Please design the piece that carries the motor on the end of a linear slide's bed. Dimensions are from the middle of the bed's underside, which lies on a machine table that this piece must not touch.

The bed's end face is 40 wide and 20 high. It has M5 threads at ±10, 10 up, 11 deep, and 2.8 mm holes at ±17.6, 17.6 up, 5 deep, for 2.5 × 8 pins. The piece must be able to shift 0.15 mm each way on the bed before it is clamped.

The motor is NEMA 23: 56.4 square, 0.68 kg, 0.93 N m, axis 50 up, pilot 38.1 × 1.6, four M4 × 12 screws on a 47.14 square through a 5 mm flange. A coupling 30 across goes in past this piece before the motor is fitted. Spare motors must centre themselves. Indoors; 1,000 a year; keep within 65 wide and 90 high.

A flat plate does all of this, so I mill it from 6061-T6 bar, 8 thick. That gives the motor's M4 screws 7 mm of thread. It is 57 wide and ends 80 up, just covering the motor's face, and its lower edge stays 0.5 mm off the table.

The pilot bore is 38.14 and goes right through. It centres any spare motor within its 0.04 mm of play, and the 30 mm coupling passes through it.

The two pins are pressed into 2.48 mm holes, bored in one set-up with the pilot. They carry the plate while it is set; after that the M5 screws hold it by friction. At about 5 kN each and a friction of 0.1 that is 1 kN, far above the motor's weight. Their heads sit in counterbores with 3 mm of plate left beneath.

CAD program (CadQuery, mm):

```python
"""Motor plate."""

import math
import cadquery as cq

AXIS_Z = 50  # the motor's axis above the bed's underside
LEAD_IN, SMALL_LEAD_IN = 0.5, 0.3  # chamfers of the pilot bore and of the pins' holes
PILOT_PLAY = 0.04  # of the motor's pilot in its plate
CLEARANCE = {3: 3.4, 4: 4.5, 5: 5.5}
COUNTERBORE = {3: 6, 4: 7.5, 5: 9.5}
DRILL_POINT = 118
MOTOR_SCREW = (4, 12)
PLATE_SCREW = (5, 12)
BASE_W = 40
BASE_H = 20
SLOT_Y = 10  # the M5 screws, each side of the middle
DOWEL_D, DOWEL_L, DOWEL_PRESS = 2.5, 8, 0.02  # ISO 2338; two carry and clock the plate while it is set
DOWEL_INSET = 2.4  # they stand in the bed's upper corners
REAM_ROOM = 0.7  # drilled below a reamed depth
PLATE_T, PLATE_R = 8, 2
MOTOR_PLATE_W, MOTOR_PLATE_H = 57, 80
PLATE_GRIP = 3  # left under a screw's head
PLATE_LIFT = 0.5  # the lower edge stays off the table that the bed lies on
MOTOR_PITCH = 47.14
MOTOR_PILOT_D = 38.1
DOWELS_AT = [(side * (BASE_W / 2 - DOWEL_INSET), BASE_H - DOWEL_INSET) for side in (-1, 1)]


def turned(*points):
    """A solid of revolution about z, from its outline as (radius, z)."""
    return cq.Workplane("XZ").polyline(points).close().revolve(360, (0, 0, 0), (0, 1, 0))


def point_length(d):
    return d / 2 / math.tan(math.radians(DRILL_POINT / 2))


def drilled(d, depth):
    """A blind hole down from z = 0, with the drill's point."""
    return turned((0, 0), (d / 2, 0), (d / 2, -depth), (0, -depth - point_length(d)))


def lead_in(d, size=LEAD_IN):
    """The chamfer of a bore's mouth at z = 0, from either side."""
    return turned((0, -size), (d / 2, -size), (d / 2 + size, 0), (d / 2, size), (0, size))


def plate_blank(width, height):
    """The plate without its motor face. The face on the bed is z = 0, y is up, and the origin is at the middle of the bed's underside."""
    plate = (
        cq.Workplane("XY", origin=(0, PLATE_LIFT, 0))
        .box(width, height - PLATE_LIFT, PLATE_T, centered=(True, False, False))
        .edges("|Z and >Y")
        .fillet(PLATE_R)
        .faces(">Z")
        .workplane(origin=(0, BASE_H / 2, 0))
        .pushPoints([(-SLOT_Y, 0), (SLOT_Y, 0)])
        .cboreHole(CLEARANCE[PLATE_SCREW[0]], COUNTERBORE[PLATE_SCREW[0]], PLATE_T - PLATE_GRIP)
    )
    dowel_hole = drilled(DOWEL_D - DOWEL_PRESS, DOWEL_L / 2 + REAM_ROOM).mirror("XY")
    dowel_mouth = lead_in(DOWEL_D - DOWEL_PRESS, SMALL_LEAD_IN)
    for x, y in DOWELS_AT:
        plate = plate.cut(dowel_hole.translate((x, y, 0))).cut(dowel_mouth.translate((x, y, 0)))
    return plate


bore = MOTOR_PILOT_D + PILOT_PLAY
plate = (
    plate_blank(MOTOR_PLATE_W, MOTOR_PLATE_H)
    .faces(">Z")
    .workplane(origin=(0, AXIS_Z, 0))  # NEMA 23 face
    .hole(bore)
    .faces(">Z")
    .workplane(origin=(0, AXIS_Z, 0))
    .rarray(MOTOR_PITCH, MOTOR_PITCH, 2, 2)
    .hole(MOTOR_SCREW[0])
)
for z in (0, PLATE_T):
    plate = plate.cut(lead_in(bore).translate((0, AXIS_Z, z)))

result = plate
```
